A floor scrubber's squeegee swings 25 degrees each way about an upright axis. As it is lifted, your part must guide it to within 2 degrees of straight. If it is still swung far out, your part must stop it after about 5 mm of rise, or the end that is swung forward hits a cover.

Datum: the swing axis with the squeegee raised (at work it lies 3 mm further forward), and the underside of the 8 mm frame plate above. The squeegee's arm carries a polyurethane peg, 20 mm across and 15 mm high, 130 mm beside the axis and 38 mm behind it. The peg's top is 127 mm below the plate at work and 98 mm below when raised. The arm under the peg starts 22 mm behind the axis. The squeegee also rolls freely, up to 2 degrees each way, about a fore-and-aft line through the axis, so the peg can stand 4.5 mm higher or lower. The frame plate has a slot of 24.3 × 6.3 mm, long side fore and aft, centred 131 mm beside the axis and 1 mm ahead of it. The machine's other side has the same peg and slot, mirrored, for a second copy of your part, which guides the opposite swing.

The lift can push up with 750 N. Dirty water splashes here. Quantity: 4,000 a year.

The peg moves almost in one upright plane, so a flat profile can do all the guiding. It is laser-cut from 6 mm S235 to suit the slot, welded in by one tab and powder coated.

The profile has three working edges. A level foot, 122 mm below the plate, lies over a peg that is swung far out and stops it after 5 mm. Behind it a slope climbs 18.5 mm over 23 mm and pushes a rising peg back; the peg slides as long as friction stays below 18.5/23 = 0.8. The slope ends in an upright nose 25 mm behind the axis. The straight peg's front is at 28 mm, so about 1.3 degrees of swing remain while the squeegee hangs level.

It doesn't stay level: the slope also presses the peg down, and the squeegee rolls until the peg is 130 × sin 2° = 4.5 mm lower. If an equally steep slope ended level with the raised peg's top, 98 mm below the plate, the lowered peg would rest on it 19 mm behind the axis, and 3.8 degrees would remain where 2 are allowed. So the slope's upper end lies 5.5 mm lower, 103.5 mm below the plate, and its lower end 2 mm behind the axis. The lowered peg then meets the rounded corner, and 1.4 degrees remain. A peg that is swung out more than about 10 degrees comes under the foot instead.

So low a slope needs room from the arm. Where the floor starts to climb, it can lift the squeegee 10 mm above its raised place. The arm's top is then 98 + 15 - 10 = 103 mm below the plate, but 22 mm behind the axis, where the arm starts, the slope reaches down to 106 mm. The arm's designer is therefore asked to start it 28 mm behind the axis, flush with the peg's front, so that it passes behind the nose.

The squeegee rolls under the foot too: once the peg is stopped, the axis still rises 4.5 mm, 9.5 mm in all. The end that is swung forward lies farther out than the peg, so it sinks meanwhile and stays off the cover.

On the slope, 750 N upward brings 600 N forward. At the slope's lower end, with a lever of 122 mm, that bends the 24 mm wide tab, which alone is welded, with 73,200 / 576 = 127 MPa, just over half of what S235 yields at. The working corners are rounded to 4 mm so that they don't cut the peg.

The model, in FreeCAD:

```python
"""Centring ramp. Drawn in y (rearward) and z (up), which are the sketch's x and y; the swing axis is at y = 230, and the frame plate's underside at z = 192. Its slope leads a peg of the rising squeegee home, and its foot keeps a swung one off the side cover."""

import FreeCAD as App
import Part
from FreeCAD import Vector

BASE_TOP = 192
SHEET = 6
TAB = 24
TAB_HIGH = 5
RAMP_TAB = 229
RAMP = [(210, BASE_TOP), (192, 84), (192, 70), (232, 70), (255, 88.5), (255, 108), (243, 114), (243, BASE_TOP)]  # y, z; the slope ends low enough to hold a peg that the squeegee's roll has lowered by 4.5

outline = Part.makePolygon([Vector(y, z, 0) for y, z in RAMP + RAMP[:1]])
part = Part.Face(outline).extrude(Vector(0, 0, SHEET))
corners = [e for e in part.Edges if e.BoundBox.ZLength > SHEET / 2 and e.CenterOfMass.y < BASE_TOP - 1]
part = part.makeFillet(4, corners)

tab = Part.makeBox(TAB, 2 * TAB_HIGH, SHEET, Vector(RAMP_TAB - TAB / 2, BASE_TOP - TAB_HIGH, 0))
part = part.fuse(tab).removeSplitter()

result = part
Part.show(result)
```
